Cover for a portable water analyser that rides in an open well in a boat's deck. It comes off for reagents and must keep out rain and spray.

Datum: middle of the box's bottom, x aft. The tub's flange has its upper face at z = 189. In the middle of both long sides it rises over a hand grip: from x = ±84 it climbs to z = 225 at x = ±70. A foam seal, 3 mm thick and 5 mm wide, lies on the flange and wants to be squeezed to 2.2 mm. Its outer edge is 483 × 478 mm, with corners cut by about 32 × 52 mm.

Inside, tubes over the waste can reach z = 335 near x = 50, y = −100. The can's aft edge is at x = 180, z = 289. Closing hardware is a separate job. The lid carries no weight, because the box is lifted by its flange. 100 a year.

It is a deep, light hood, so I form it from ABS sheet in a hollow tool. The tool gives a clean outside, and 1° of draft lets the hood out. A moulding tool this large would not pay at 100 a year.

In a hollow tool the sheet thins most in the corners, and it cannot fill sharp ones. So every outside edge but the sawn and routed rim is rounded to 8 mm, and the inside to 5 mm to match. At the rim's corners this draws the 3 mm wall in by at most 1.2 mm, which keeps it within the seal's 5 mm.

The nominal wall is 3 mm. Its edge stands within the seal's 5 mm width and stops 2.2 mm above the flange when shut. The rim is sawn level, then the two steps over the grips are routed, so the gap stays the same all the way round.

The top is at z = 371, which leaves about 33 mm over the highest tubes. Behind x = 77 nothing inside is as tall, so the roof falls to z = 306 at the back and still clears the can. Bevels at the front and along both sides shed water, and the folds stiffen a sheet that would drum if it were flat.

CAD program (CadQuery, mm):

```python
"""Box lid."""

import math
import cadquery as cq

COVER_WALL = 3
DRAFT = 1
TOOL_R = 3
EDGE_R = 8  # outside, at every edge but the rim; inside it is less by the wall
WELL_L = 481
WELL_W = 476
WELL_CORNER = (32, 52)
BOX_PLAY, TUB_H, BOX_H = 4, 186, 371
FLANGE_Y = 281
GRIP_L = 164
GRIP_RUN = 14
GRIP_H = 36
BOX_SEAL = 2.2
BOX_LAP = 5
BOX_FRONT_BEVEL, BOX_RIDGE_X, BOX_BACK_H, BOX_TOP_Y, BOX_SIDE_H, BOX_SIDE_BACK_H = 31, 77, 306, 186, 285, 238


def tan(degrees):
    return math.tan(math.radians(degrees))


def whole(half):
    return [*half, *((-y, z) for y, z in reversed(half))]


def facet(a, b, c):
    """The plane through three points that run anticlockwise as seen from outside."""
    a, b, c = cq.Vector(a), cq.Vector(b), cq.Vector(c)
    return cq.Plane(origin=a, normal=(b - a).cross(c - a))


def slope_facet(a, b):
    """The plane across the boat through two points (x, z); outside is to the left of a to b as seen from port."""
    return cq.Plane(origin=(a[0], 0, a[1]), normal=(a[1] - b[1], 0, b[0] - a[0]))


def both(plane):
    o, n = plane.origin, plane.zDir
    return [plane, cq.Plane(origin=(o.x, -o.y, o.z), normal=(n.x, -n.y, n.z))]


def hewn(solid, planes, inset=0):
    """What is left of a solid behind all the planes."""
    size = 6 * WELL_L
    for plane in planes:
        waste = cq.Workplane(plane).workplane(offset=-inset).box(size, size, size, centered=(True, True, False))
        solid = solid.cut(waste)
    return solid


def well_plan(grown):
    """Corners of the well's mouth about its middle, or of an outline that stands grown outside it."""
    a, b = WELL_CORNER
    x, y = WELL_L / 2 + grown, WELL_W / 2 + grown
    cut_x, cut_y = a + grown * (1 - math.hypot(a, b) / b + a / b), b + grown * (1 - math.hypot(a, b) / a + b / a)
    return [(x, y - cut_y), (x - cut_x, y), (cut_x - x, y), (-x, y - cut_y), (-x, cut_y - y), (cut_x - x, -y), (x - cut_x, -y), (x, cut_y - y)]


def tapered(grown0, z0, grown1, z1):
    """An upright prism of the well's plan, with draft."""
    low, high = ([(x, y, z) for x, y in well_plan(grown)] for grown, z in ((grown0, z0), (grown1, z1)))
    block = cq.Workplane(origin=(0, 0, z0)).box(2 * WELL_L, 2 * WELL_W, z1 - z0, centered=(True, True, False))
    return hewn(block, [facet(low[k - 1], low[k], high[k]) for k in range(len(low))])


def under_flange(rise, reach=FLANGE_Y + 30):
    """All that lies under the flange's stepped underside, or under a surface that runs rise above it."""
    shift = rise * math.tan(math.atan2(GRIP_H, GRIP_RUN) / 2)
    half = [(reach, -20), (reach, TUB_H + rise), (GRIP_L / 2 + shift, TUB_H + rise), (GRIP_L / 2 - GRIP_RUN + shift, TUB_H + GRIP_H + rise)]
    z = TUB_H + rise
    return (
        cq.Workplane("XZ")
        .polyline(whole(half))
        .close()
        .extrude(reach, both=True)
        .edges(cq.selectors.BoxSelector((-GRIP_L, -1, z - 1), (GRIP_L, 1, z + 1)))
        .fillet(10 - rise)
        .edges("|Y and >Z")
        .fillet(2 * TOOL_R + rise)
    )


def box_lid_body(inset, low=TUB_H - 30):
    """Hewn EDGE_R inside the hood's outside, then grown until it lies inset inside it, which rounds every edge."""
    grown, x, y = BOX_LAP - BOX_PLAY - EDGE_R, WELL_L / 2 - 2, WELL_W / 2 - 1
    ridge = (BOX_RIDGE_X, BOX_TOP_Y, BOX_H)
    planes = [slope_facet((-x, BOX_H - BOX_FRONT_BEVEL), (BOX_FRONT_BEVEL - x, BOX_H)), slope_facet((BOX_RIDGE_X, BOX_H), (x, BOX_BACK_H)),
              *both(facet(ridge, (BOX_RIDGE_X, y, BOX_SIDE_H), (-x, y, BOX_SIDE_H))), *both(facet(ridge, (x, BOX_TOP_Y, BOX_BACK_H), (x, y, BOX_SIDE_BACK_H)))]
    core = hewn(tapered(grown + (TUB_H - low) * tan(DRAFT), low, grown - (BOX_H - EDGE_R - TUB_H) * tan(DRAFT), BOX_H - EDGE_R), planes, EDGE_R)
    skin = core.solids().shell(EDGE_R - inset).solids().val()
    return cq.Workplane(obj=cq.Solid.makeSolid(skin.outerShell()))


result = (
    box_lid_body(0)
    .cut(under_flange(COVER_WALL + BOX_SEAL))
    .cut(box_lid_body(COVER_WALL, TUB_H - 35))
)
```
